This pin joins a robot's forearm to the fork of its front arm. Beyond the fork it also carries a swinging lever that keeps the tool level.

Positions run along the pin from the middle of the joint, positive toward the lever:
- Fork cheeks from ±55 to ±70 mm, both bored 50 mm. The positive one has four M6 threads on a 67 mm circle.
- Two taper bearings, 40 mm bore, outer faces at ±44, then 50 mm lip seals.
- On the negative side a loose sleeve fills the cheek's bore, and an M35 x 1.5 locknut from −71 to −80 sets the preload.
- Lever: a needle bearing, 35 x 21 wide, centred at 98, and a ball bearing, 35 bore, from 117 to 131, with a spacer between. An M8 screw and washer hold them.
- Loads: 31 kN at the joint, and up to 21 kN at 98.
- The joint is greased through an M14 x 1.5 nipple at the negative end.
- 60 a year.

One pin for both jobs keeps lever and elbow on the same axis, so I turn it in one piece, 215.5 mm long, from pre-hardened 42CrMo4.

In the joint it is 40 mm thick. At the bearing next to the lever, the joint's load bends it with 15.5 kN × 28 mm = 430 N m and the lever's adds up to 580 N m, which makes about 160 MPa. A 50 mm collar fills the positive cheek and locates the bearing. It begins with a cone from 46 mm that opens the seal's lip. An 84 mm head, 10 mm thick, takes the four screws and stops the pin turning.

Past the head a 42 mm step gives the needle bearing its shoulder at 87.5 mm. The 35 mm journal ends at 130.5, half a millimetre inside the ball bearing, so the washer clamps the rings.

Grease runs through a bore from the threaded end to a cross hole between the taper bearings.

The part in build123d (millimetres):

```python
"""Elbow pin. A pivot pin that goes on past its head to carry the lever, which is called the triangle below."""

import math
from build123d import *

PITCH = {3: 0.5, 4: 0.7, 5: 0.8, 6: 1, 8: 1.25, 10: 1.5, 12: 1.75, 16: 2}
CLEAR = {3: 3.4, 4: 4.5, 5: 5.5, 6: 6.6, 8: 9, 10: 11, 12: 13.5, 16: 17.5}
SINK = {6: (11, 6.5), 8: (15, 9), 10: (18, 11), 16: (26, 17)}
LEAD_IN = 0.5
HUB_HALF = 53
TAPER_OUT = 44
SEAL_CONE_D, SEAL_CONE_L = 46, 4  # DIN 3760 lead-in. The seals' lips point outward, so that spent grease passes them
PIN_D, SLEEVE_D, PIN_HEAD, PIN_HEAD_T, PIN_PCD, PIN_THREAD, PIN_TIP = 40, 50, 84, 10, 67, 35, 15
FORK_OUT = 70
NIPPLE, NIPPLE_PITCH, NIPPLE_TAP, GREASE_HOLE, GREASE_AT = 14, 1.5, 12, 4, -22
TRIANGLE_IN = 114
TRIANGLE_BEARING, TRIANGLE_LIP = (35, 55, 14), 3
TRIANGLE_NEEDLES = (35, 55, 21)
WASHER_D = 42
ROD_Y = 98
ADD, CUT = Mode.ADD, Mode.SUBTRACT
LOW = (Align.CENTER, Align.CENTER, Align.MIN)


def sin(angle):
    return math.sin(math.radians(angle))


def cos(angle):
    return math.cos(math.radians(angle))


def on_circle(pcd, count, start=0):
    """Points on a pitch circle: so many, evenly spaced, or at the angles given."""
    angles = [start + 360 * k / count for k in range(count)] if isinstance(count, int) else count
    return [(pcd / 2 * cos(a), pcd / 2 * sin(a)) for a in angles]


def lathe_section(points):
    """A half section from (diameter, z); a third number chamfers that corner."""
    out = []
    for k, (d, z, *c) in enumerate(points):
        p = Vector(d / 2, 0, z)
        ways = [(Vector(q[0] / 2, 0, q[1]) - p).normalized() for q in (points[k - 1], points[(k + 1) % len(points)])]
        out += [p + way * c[0] for way in ways] if c else [p]
    return Face(Wire.make_polygon(out))


def disc(d, z0, z1, at=((0, 0),), mode=ADD):
    with Locations(*[(x, y, min(z0, z1)) for x, y in at]):
        Cylinder(d / 2, abs(z1 - z0), align=LOW, mode=mode)


def holes(d, z0, z1, at=((0, 0),)):
    disc(d, z0, z1, at, CUT)


def counterbores(m, top, bottom, at):
    holes(CLEAR[m], bottom, top, at)
    holes(SINK[m][0], top, top + math.copysign(SINK[m][1], bottom - top), at)


def blind_taps(m, depth, at=((0, 0),)):
    """Threads down from z = 0, drilled three pitches deeper."""
    holes(m, -depth, 0, at)
    holes(round(m - PITCH[m] + 0.01, 1), -depth - 3 * PITCH[m], 0, at)


def frame(origin, z_dir, x_dir=None):
    return Location(Plane(origin=origin, x_dir=x_dir, z_dir=z_dir))


PIN_SCREWS = on_circle(PIN_PCD, 4, 45)


def collar_end(z):
    """The inner end of a pin's collar; one that passes a seal has a cone."""
    return [(SEAL_CONE_D, z), (SLEEVE_D - 0.02, z + SEAL_CONE_L)] if z < HUB_HALF else [(SLEEVE_D - 0.02, z, 1)]


def pin_section(out, collar):
    """From the threaded tip to the head's outer face; out is half the width over the cheeks."""
    return [(0, -out - PIN_TIP), (PIN_THREAD, -out - PIN_TIP, 1), (PIN_THREAD, -out), (PIN_THREAD - 2.4, -out), (PIN_THREAD - 2.4, -out + 4), (PIN_D, -out + 4, 1), (PIN_D, collar),
            *collar_end(collar), (SLEEVE_D - 0.02, out), (PIN_HEAD, out, LEAD_IN), (PIN_HEAD, out + PIN_HEAD_T, 1)]


GREASE_PORT = frame((PIN_D / 2, 0, GREASE_AT), (1, 0, 0), (0, 1, 0))


def grease_way(out):
    """From a nipple in the pin's tip to the room between the hub's bearings."""
    holes(NIPPLE, -out - PIN_TIP, NIPPLE_TAP - out - PIN_TIP)
    holes(NIPPLE - NIPPLE_PITCH, -out - PIN_TIP, GREASE_AT + GREASE_HOLE / 2 + 1)
    with Locations(GREASE_PORT):
        holes(GREASE_HOLE, -PIN_D / 2, 0)


TRIANGLE_SEAT, NEEDLE_SEAT = TRIANGLE_IN + TRIANGLE_LIP, ROD_Y - TRIANGLE_NEEDLES[2] / 2
ELBOW_TIP = TRIANGLE_SEAT + TRIANGLE_BEARING[2] - 0.5

head, journal = FORK_OUT + PIN_HEAD_T, TRIANGLE_BEARING[0]
with BuildPart() as part:
    revolve(lathe_section(pin_section(FORK_OUT, TAPER_OUT) + [(WASHER_D, head), (WASHER_D, NEEDLE_SEAT), (journal, NEEDLE_SEAT), (journal, ELBOW_TIP, 1), (0, ELBOW_TIP)]), Axis.Z)
    counterbores(6, head, FORK_OUT, PIN_SCREWS)
    grease_way(FORK_OUT)
    with Locations((0, 0, ELBOW_TIP)):
        blind_taps(8, 17)

result = part.part
```
